Two servo pinions drive a robot's shoulder gear, and their outer ends need a support that fixes their distance from it. From the shoulder axis, along and up, the pinions are at (-30.5, 0) and (0, -30.5). Each runs in a plastic bush 12 mm across with an 18 mm flange. Three posts with 7 mm spigots offer a footing at (-51, 0), (10, -50) and (-66, -66). The gear's hub, 36 mm across, turns in the same plane. A screwdriver must still reach the servos' M3 screws, the nearest of them 15.5 mm from the pinions' axes. Each pinion pushes with up to about 180 N, and a spring pulls 200 N on the third post towards the shoulder. It runs dry, under a cover. One per robot, 20 a year.

The part exists to hold two centre distances of 30.5 mm, so the accuracy lies in five holes. I cut the blank by laser from 3 mm 6061 and finish the holes for bushes and posts in one set-up. The 3 mm also matches a common flanged bush.

A full plate would cover the servo screws and foul the gear's hub. I use strips instead. From the corner post two strips, 14 mm wide, run to the other posts, and from each of those a short one, 20 mm wide, reaches its pinion. The wide end backs the bush's 18 mm flange all round. Its edge is 20.5 mm from the shoulder axis, 2.5 mm clear of the hub, and the screws stay open beside it.

The short strips are only 20.5 and 22 mm from post to pinion, so the bushes are well supported. Even twice the spring's 200 N would bear on the post's hole with only 400 / (7 x 3) = 19 MPa.

The part in CadQuery (millimetres):

```python
"""Pinion bridge. Bears the journals of both shoulder pinions, and leaves the servos' screws and the gear's hub free."""

import math

import cadquery as cq

SHOULDER_X, SHOULDER_Z = 18, 238  # ahead of the waist axis, above the ground
THICK = 3
MODULE = 1
PINION_TEETH = 22
SHOULDER_TEETH = 39
JOURNAL_BUSH = (12, 3)
JOURNAL_FLANGE = (18, 1)
SHOULDER_SERVOS = (180, 270)  # directions from the shoulder axis
BRIDGE_POSTS, BRIDGE_W = [(-33, SHOULDER_Z), (28, 188), (-48, 172)], 14  # the last one anchors the spring
POST_SPIGOT = 7


def centres(teeth, pinion=PINION_TEETH):
    """From a pinion's axis to its gear's."""
    return (teeth + pinion) * MODULE / 2


def arm(start, end, width):
    """A round-ended bar from one point to another."""
    (x0, y0), (x1, y1) = start, end
    length = math.hypot(x1 - x0, y1 - y0) + width
    angle = math.degrees(math.atan2(y1 - y0, x1 - x0))
    return cq.Workplane("XY").center((x0 + x1) / 2, (y0 + y1) / 2).slot2D(length, width, angle).extrude(THICK)


SHOULDER_PINIONS = [
    (
        SHOULDER_X + centres(SHOULDER_TEETH) * math.cos(math.radians(way)),
        SHOULDER_Z + centres(SHOULDER_TEETH) * math.sin(math.radians(way)),
    )
    for way in SHOULDER_SERVOS
]

*posts, anchor = BRIDGE_POSTS
bridge = (
    arm(anchor, posts[0], BRIDGE_W)
    .union(arm(anchor, posts[1], BRIDGE_W))
    .union(arm(posts[0], SHOULDER_PINIONS[0], JOURNAL_FLANGE[0] + 2))
    .union(arm(posts[1], SHOULDER_PINIONS[1], JOURNAL_FLANGE[0] + 2))
    .cut(cq.Workplane("XY").pushPoints(SHOULDER_PINIONS).circle(JOURNAL_BUSH[0] / 2).extrude(THICK))
    .cut(cq.Workplane("XY").pushPoints(BRIDGE_POSTS).circle(POST_SPIGOT / 2).extrude(THICK))
)

result = bridge
```
